A model helicopter's 6.5 cc engine stands with its crankshaft upright and gets no wind in the hover. This part moves its cooling air and carries the clutch. Heights are from the crankshaft's shoulder.

- Crank nose: 6 mm ground, 20 mm long, threaded M6 from 6 mm up. An M6 nut, 10 mm across flats, on a 12 mm washer clamps the part; a socket spanner must reach it.
- Clutch: its underside sits at 30 mm. It has a spigot 15.99 mm across and 3 mm long, and two M3 screws 22 mm apart that reach 6.5 mm below that face.
- Casing: 43 mm clear radius, floor at -4 mm, roof at 21 mm with a 50 mm round inlet.
- All engine torque passes through, up to 0.65 N m, at 13,000 rpm.
- Hot, oily air. 1,000 a year.

The part is fan, drive flange and centring piece in one, so its surfaces must run true to each other. I turn it from aluminium 6061-T6 and mill the air passages.

The 6 mm bore is reamed H7 for the crank nose. The nut's seat is at 11 mm, in a 16 mm recess that lets the socket in. The top of the same recess centres the clutch spigot with 0.01 mm of play.

The hub is 28 mm across. That leaves 1.5 mm of metal on each side of the M3 threads at 11 mm radius. The threads end above the blades.

The wheel is 64 mm across, so its rim runs at 44 m/s. Eight straight radial blades, 2 mm thick, stand on a 2 mm plate and reach 18 mm, which leaves 3 mm under the roof. The pockets widen outward and their roots have a 7.5 mm radius, so a stout end mill cuts them from above.

The part in FreeCAD (millimetres):

```python
"""Fan. The crankshaft's nut clamps it; its recess centres the clutch."""

import FreeCAD as App
import Part
from FreeCAD import Vector
from math import cos, radians, sin, tan

M3 = 3
PITCH = {M3: 0.5}
TAPPED = {M3: 8.5}  # depth of a blind thread
EDGE = 0.4
FAN_Z, FAN_D, FAN_H, FAN_PLATE = 154, 64, 18, 2
FAN_BLADES, FAN_BLADE_T, FAN_ROOT_R = 8, 2, 7.5
FAN_HUB_D, FAN_NUT, FAN_RECESS = 28, 11, 16  # the recess takes a 10 mm socket spanner
FAN_BORE = 6  # reamed H7 for the crankshaft's ground nose
CLUTCH_Z = 184
CLUTCH_SCREW_Y = 11
Z = Vector(0, 0, 1)
SIDES = (-1, 1)


def ahead(point, length, angle):
    return point + Vector(length * cos(radians(angle)), length * sin(radians(angle)), 0)


def blind_thread(d, start, direction, depth=None):
    """A tapped hole; its core hole goes three pitches deeper."""
    depth = depth or TAPPED[d]
    return [
        Part.makeCylinder(d / 2, depth, start, direction),
        Part.makeCylinder((d - PITCH[d]) / 2, depth + 3 * PITCH[d], start, direction),
    ]


def fan_gap():
    """The room between the blade on the x axis and the next one."""
    pitch = 360 / FAN_BLADES
    half = radians(pitch / 2)
    apex = ahead(Vector(0, 0, FAN_PLATE), FAN_BLADE_T / 2 / sin(half), pitch / 2)
    first = ahead(apex, FAN_ROOT_R / tan(half), 0)
    middle = ahead(apex, FAN_ROOT_R / sin(half) - FAN_ROOT_R, pitch / 2)
    last = ahead(apex, FAN_ROOT_R / tan(half), pitch)
    sides = Part.makePolygon([first, ahead(apex, FAN_D, 0), ahead(apex, FAN_D, pitch), last])
    root = Part.Arc(last, middle, first).toShape()
    face = Part.Face(Part.Wire(sides.Edges + [root]))
    return face.extrude(Vector(0, 0, FAN_H - FAN_PLATE))


top = CLUTCH_Z - FAN_Z
body = Part.makeCylinder(FAN_D / 2, FAN_H)
body = body.fuse(Part.makeCylinder(FAN_HUB_D / 2, top)).removeSplitter()

body = body.cut(Part.makeCylinder(FAN_BORE / 2, top))
body = body.cut(Part.makeCylinder(FAN_RECESS / 2, top - FAN_NUT, Vector(0, 0, FAN_NUT)))
body = body.cut(Part.makeCone(FAN_RECESS / 2, FAN_RECESS / 2 + EDGE, EDGE, Vector(0, 0, top - EDGE)))

gap = fan_gap()
for k in range(FAN_BLADES):
    body = body.cut(gap.rotated(Vector(0, 0, 0), Z, k * 360 / FAN_BLADES))

for s in SIDES:
    for hole in blind_thread(M3, Vector(0, s * CLUTCH_SCREW_Y, top), -Z):
        body = body.cut(hole)

result = body.removeSplitter()
Part.show(result)
```
